The pilot of a camera drone loosens one screw by hand, tilts the camera and tightens it again. This part is that screw's grip. Datum: outer face of the clamped knuckle, on the screw's axis, distances outward, mm.
- Screw: M5 x 45 hexagon bolt, head 8 across flats and 3.5 high. It passes the 15.3 wide knuckle and needs 5 of thread in a nut behind it.
- Camera frame: its side lies at 23.7 and its top 8.5 from the axis; it swings about the axis.
- Plate above: 8.7 from the axis, out to 17.4.
- Clamp: four plastic faces, mean radius 5, hold 0.03 N·m.
- Worked with bare fingers.
- 30,000 a year.

Fingers can only get at the screw beyond the camera frame, so the part is a grip on a long sleeve. The bolt's length sets the inside: 45 - 15.3 - 5 = 24.7 mm from the knuckle to the head's seat.

The sleeve is about 10 mm across and turns freely between plate and frame. The grip starts at 24 mm, just past the frame's side, and is 17 mm across and 9 long, with three hollows for the fingers. A hexagon pocket, 8.2 mm across flats, takes the bolt's head and the turning force.

Holding the camera takes 30 / (4 x 0.3 x 5) = 5 N. Finger torque of 0.1 N·m gives about 100 N, which is 2 MPa in the sleeve's 46.5 mm² end. ABS is ample for that. The tool parts under the grip, and two pins that meet at the bolt's seat form pocket and bore.

CAD program (CadQuery, mm):

```python
"""Thumb knob."""

import math
import cadquery as cq

DRAFT = 1
KNOB_D, KNOB_LENGTH, SLEEVE_D, SLEEVE_LENGTH, BOLT_SEAT = 16, 9, 10, 24, 24.7
TILT_BORE, HEXAGON_POCKET = 5.3, 8.2


def post(at, d, z0, z1, draft=DRAFT / 2):
    """A drafted round boss or core pin that is d across at its free end z1."""
    length = abs(z1 - z0)
    root = d / 2 + length * math.tan(math.radians(draft))
    return cq.Workplane(
        obj=cq.Solid.makeCone(root, d / 2, length, cq.Vector(*at, z0), cq.Vector(0, 0, z1 - z0))
    )


def knob_pocket():
    spread = 2 * KNOB_LENGTH * math.tan(math.radians(DRAFT / 2))
    flats_to_corners = 1 / math.cos(math.radians(30))
    return (
        cq.Workplane("XY", origin=(0, 0, BOLT_SEAT))
        .polygon(6, HEXAGON_POCKET * flats_to_corners)
        .workplane(offset=KNOB_LENGTH)
        .polygon(6, (HEXAGON_POCKET + spread) * flats_to_corners)
        .loft()
    )


def grip(scale=1):
    return (
        cq.Sketch()
        .circle((KNOB_D / 2 + 0.5) * scale)
        .parray((KNOB_D / 2 + 4) * scale, 90, 360, 3)
        .circle(6 * scale, mode="s")
        .reset()
        .clean()
        .vertices()
        .fillet(1.2 * scale)
        .reset()
    )


knob = (
    cq.Workplane("XY", origin=(0, 0, SLEEVE_LENGTH))
    .placeSketch(grip(), grip(0.96).moved(cq.Location(cq.Vector(0, 0, KNOB_LENGTH))))
    .loft()
)

result = (
    post((0, 0), SLEEVE_D - 0.4, SLEEVE_LENGTH, 0)
    .union(knob)
    .cut(knob_pocket())
    .cut(post((0, 0), TILT_BORE, -1, BOLT_SEAT + 0.5))
)
```
